- Holds a circuit board upright under a lifting deck, and the moving end of three cables.
- Datum: the board's centre, 27 mm below the deck.
- The board is 170 x 44 mm. Its holes for M3 are at (±58, ±17.5), (0, 17.5) and (36, -17.5), and it needs 4 mm of air behind it, which 6 mm standoffs leave once a 2 mm sheet is taken off.
- Plugs leave at its lower edge and both ends.
- A cable clamp, 50 mm wide and 10 high, sits 66 mm below the datum, on the board's side, with M3 screws at ±21 mm.
- The deck has three M4 screws from above, 60 mm apart, 13 mm in front of the carrier's back face.
- Rollers leave 21 mm behind that face and 41 mm in front. Rod sockets leave 196 mm of length.
- The deck rises 150 mm, and the cables tug at the clamp. 20 a year.

One folded sheet does it: an upright web for the board and a 20 mm flange under the deck. The sheet is 2 mm DC01, laser-cut and bent once with a 2 mm inside radius. DC01 is soft enough for pressed-in standoffs and nuts, so no loose nut has to be held behind it.

The web is as long as the board, 170 mm, and fits between the rod sockets. Its lower edge lies 23.5 mm below the datum, 1.5 mm lower than the board's. Level with the board, it would leave the three lower standoffs only 4.5 mm from that edge, and pressed-in M3 standoffs need about 6 mm, or the edge bulges and they hold less well. The plugs lie in front of the web and stay free.

From there a tongue, 30 mm wide, runs down to the clamp and widens to 54 mm for its two screws. The cables therefore pull on the sheet and not on the plugs.

Holes are 4.2 mm for the standoffs and the M3 nuts, and 5.4 mm for the M4 nuts in the flange. They are reamed, because pressed-in parts need a true size. Zinc plating finishes it.

The part in FreeCAD (millimetres):

```python
"""Board carrier. y is up and z points toward the board; the origin lies on the back face, straight behind the board's centre."""

import math

import FreeCAD as App
import Part
from FreeCAD import Vector

QUARTERS = [(1, 1), (-1, 1), (-1, -1), (1, -1)]
SIDES = (1, -1)
BEND_R = 2  # inside all folds
SHEET_CORNER_R = 2
BOARD_L = 170
BOARD_H = 44
BOARD_HOLES = [*[(a * 58, b * 17.5) for a, b in QUARTERS], (0, 17.5), (36, -17.5)]
CARRIER_DROP = 27
CARRIER_T = 2
CARRIER_FLANGE = 20
CARRIER_SCREWS = [(along, 13) for along in (-60, 0, 60)]
STANDOFF_D = 4.2
CLINCH = {3: (4.2, 6.3, 1.5), 4: (5.4, 7.9, 2)}  # clinch nuts: hole, body, height
CLAMP_L = 50
CLAMP_SCREWS = [a * 21 for a in SIDES]
WEB_DROP = BOARD_H / 2 + 1.5  # leaves 6 from the lower standoffs' middles to the web's edge
TONGUE_DROP = 66
TONGUE_W = 30
TONGUE_END_H = 14


def fold(radius, t, length):
    """The section of a fold about x, from its start at (0, 0) up to a leg that ends at this height."""
    outer = radius + t
    c = math.sqrt(0.5)
    start = Vector(0, 0, 0)
    outer_end = Vector(0, outer, outer)
    inner_end = Vector(0, radius, outer)
    inner_start = Vector(0, 0, t)
    outer_arc = Part.Arc(start, Vector(0, outer * c, outer - outer * c), outer_end)
    leg = Part.makePolygon([outer_end, Vector(0, outer, length), Vector(0, radius, length), inner_end])
    inner_arc = Part.Arc(inner_end, Vector(0, radius * c, outer - radius * c), inner_start)
    close = Part.LineSegment(inner_start, start)
    return Part.Face(Part.Wire([outer_arc.toShape(), *leg.Edges, inner_arc.toShape(), close.toShape()]))


def carrier_web(top):
    """The carrier's upright part as far as this height, with the tongue for the cable clamp."""
    web = Part.makeBox(BOARD_L, top + WEB_DROP, CARRIER_T, Vector(-BOARD_L / 2, -WEB_DROP, 0))
    tongue = Part.makeBox(TONGUE_W, TONGUE_DROP, CARRIER_T, Vector(-TONGUE_W / 2, -TONGUE_DROP, 0))
    end_w = CLAMP_L + 2 * SHEET_CORNER_R
    end = Part.makeBox(end_w, TONGUE_END_H, CARRIER_T, Vector(-end_w / 2, -TONGUE_DROP - TONGUE_END_H / 2, 0))
    web = web.multiFuse([tongue, end]).removeSplitter()
    corners = [e for e in web.Edges if e.BoundBox.ZLength > CARRIER_T / 2 and e.CenterOfMass.y < 0]
    return web.makeFillet(SHEET_CORNER_R, corners)


fold_y = CARRIER_DROP - CARRIER_T - BEND_R
web = carrier_web(fold_y)
section = fold(BEND_R, CARRIER_T, CARRIER_FLANGE).translated(Vector(-BOARD_L / 2, fold_y, 0))
carrier = web.fuse(section.extrude(Vector(BOARD_L, 0, 0))).removeSplitter()

holes = [Part.makeCylinder(STANDOFF_D / 2, CARRIER_T, Vector(x, y, 0)) for x, y in BOARD_HOLES]
holes += [Part.makeCylinder(CLINCH[3][0] / 2, CARRIER_T, Vector(x, -TONGUE_DROP, 0)) for x in CLAMP_SCREWS]
holes += [
    Part.makeCylinder(CLINCH[4][0] / 2, CARRIER_T, Vector(x, CARRIER_DROP - CARRIER_T, z), Vector(0, 1, 0))
    for x, z in CARRIER_SCREWS
]

result = carrier.cut(holes)
Part.show(result)
```
